- Two or three fingers hold this part to wind a window open or shut.
- It sits on a steel pin with a knurled tail, 4.5 mm nominal and 12 mm long, and spins together with that pin.
- Its lower end faces the crank's eye, 11 mm across, with 0.5 mm of end play. The pin has a 5.88 mm shoulder for it to stop against.
- Pull: up to 57 N sideways in winding. A hand that leans on the knob presses straight down with 100 N; as the knob's axis leans 55° from upright, 82 N of that acts sideways.
- The sill passes close below, so it should not be wider than 18 mm or longer than 30 mm.
- White, to match a powder-coated crank; handled daily.
- 50,000 wanted each year.

Fingers slip off a plain cylinder, so the knob widens from 11.2 mm at the foot to 14.6 mm at the rim. It is 21 mm long plus a 1.2 mm dome. The foot matches the 11 mm eye, and the edges are rounded by 0.6 mm.

It is die-cast zinc, which takes the same white powder as the crank. With the die parted at the rim, the widest place, the taper serves as draft and no parting line runs along the grip.

The inside is cored from the foot, which saves metal and evens the walls. The core is tapered, so the hole is drilled to 4.5 mm, 13.5 mm deep, to give the knurl an even grip. That is 1.5 mm deeper than the pin's tail, so the knob seats on the pin's shoulder and not on the bottom of the hole.

The model, in CadQuery:

```python
"""Knob."""

from math import asin, cos, radians, sin, tan
import cadquery as cq

CRANK_EDGE_R = 0.6
KNOB_FOOT_D, KNOB_D, KNOB_L, KNOB_DOME = 11.2, 14.6, 21, 1.2
KNOB_BORE = 4.5
KNOB_BORE_L = 13.5


def drill_point(d):
    return d / 2 / tan(radians(59))


def domed(foot_d, rim_d, length, dome):
    """A cone with a domed top and rounded rims."""
    dome_r = ((rim_d / 2) ** 2 + dome**2) / (2 * dome)
    half_angle = asin(rim_d / 2 / dome_r) / 2
    mid = (dome_r * sin(half_angle), length + dome - dome_r * (1 - cos(half_angle)))
    return (
        cq.Workplane("XZ")
        .lineTo(foot_d / 2, 0)
        .lineTo(rim_d / 2, length)
        .threePointArc(mid, (0, length + dome))
        .close()
        .revolve(360, (0, 0, 0), (0, 1, 0))
        .faces("%CONE")
        .edges("%CIRCLE")
        .fillet(CRANK_EDGE_R)
    )


def cast_knob():
    body = domed(KNOB_FOOT_D, KNOB_D, KNOB_L, KNOB_DOME)
    core_profile = (
        cq.Sketch()
        .polygon([
            (0, 0),
            (KNOB_BORE / 2 - 0.2, 0),
            (KNOB_BORE / 2 - 0.65, KNOB_L - 1.5),
            (0, KNOB_L - 1.5),
            (0, 0),
        ])
        .vertices(">XY")
        .fillet(1)
    )
    core = cq.Workplane("XZ").placeSketch(core_profile).revolve(360, (0, 0, 0), (0, 1, 0))
    return body.cut(core)


casting = cast_knob()
hole = (
    cq.Workplane("XZ")
    .polyline([
        (0, 0),
        (KNOB_BORE / 2, 0),
        (KNOB_BORE / 2, KNOB_BORE_L),
        (0, KNOB_BORE_L + drill_point(KNOB_BORE)),
    ])
    .close()
    .revolve(360, (0, 0, 0), (0, 1, 0))
)

result = casting.cut(hole)
```
